- Holds one end of a tilting cradle's axis in a hollow pedestal; 50 a year, two to a machine.
- Datum: the thrust face toward the cradle, at 0 on the tilt axis.
- Inside: a 65 mm pin turns in two bronze bushes, each 75 outside and 60 long, one flush with each end. Grease must reach both from a gun at the front.
- Thrust face: a loose washer of 140 diameter bears on it.
- Pedestal: a 20 mm plate from 15 to 35 and an 8 mm plate from 122 to 130, both welded structures that move by a millimetre or more.
- The bore must line up with its fellow's, whose thrust face is 1,300 mm away.
- Load: 61 kN across the axis in normal use, turning slowly and seldom, in grinding dust; up to 210 kN for a moment if the cradle runs onto its end stop.

Two bushes of 60 mm in a length of 140 leave a 20 mm chamber between them. An M8 x 1 hole for a grease nipple opens into it from the front, so one nipple feeds both bushes.

The outside is 152 mm. After its 1 mm chamfer the end face still backs the whole 140 washer, and the wall round the 75 bore is 38.5 thick. The boss lies in an open saddle in each pedestal plate and stands 15 and 10 mm proud of them, which leaves room for the welds.

Hollow S355 bar is turned with stock in the bore and on the thrust face. Both are finished only after welding, in line with the other boss, because the frame's distortion would otherwise misalign them. An M8 hole in the outer face holds the boring jig and is plugged afterwards.

CAD program (CadQuery, mm):

```python
"""Trunnion boss."""

import math
import cadquery as cq

BOSS_D, BOSS_IN, BOSS_OUT = 152, 650, 790
BUSH_D = 75
PITCH = 1.25
TAP_DRILL = 6.8
DRILL_POINT = 0.5 / math.tan(math.radians(59))

BOSS_LENGTH = BOSS_OUT - BOSS_IN
TRUNNION_BOSS = (
    cq.Workplane("XY")
    .circle(BOSS_D / 2)
    .circle(BUSH_D / 2)
    .extrude(BOSS_LENGTH)
    .faces("|Z")
    .edges()
    .chamfer(1)
)

# M8 x 1
NIPPLE_HOLE = cq.Workplane("YZ", origin=(-BOSS_D / 2, 0, BOSS_LENGTH / 2)).circle(8 / 2).extrude(40)

# holds the boring jig, and is plugged afterwards
jig_x, jig_y = 47 * math.cos(math.radians(30)), 47 * math.sin(math.radians(30))
floor = 16 + 2 * PITCH
JIG_HOLE = (
    cq.Workplane("XZ", origin=(jig_x, jig_y, BOSS_LENGTH))
    .polyline([
        (0, 0),
        (8 / 2, 0),
        (8 / 2, -16),
        (TAP_DRILL / 2, -16),
        (TAP_DRILL / 2, -floor),
        (0, -floor - TAP_DRILL * DRILL_POINT),
    ])
    .close()
    .revolve(360, (0, 0, 0), (0, 1, 0))
)

result = TRUNNION_BOSS.cut(NIPPLE_HOLE).cut(JIG_HOLE)
```
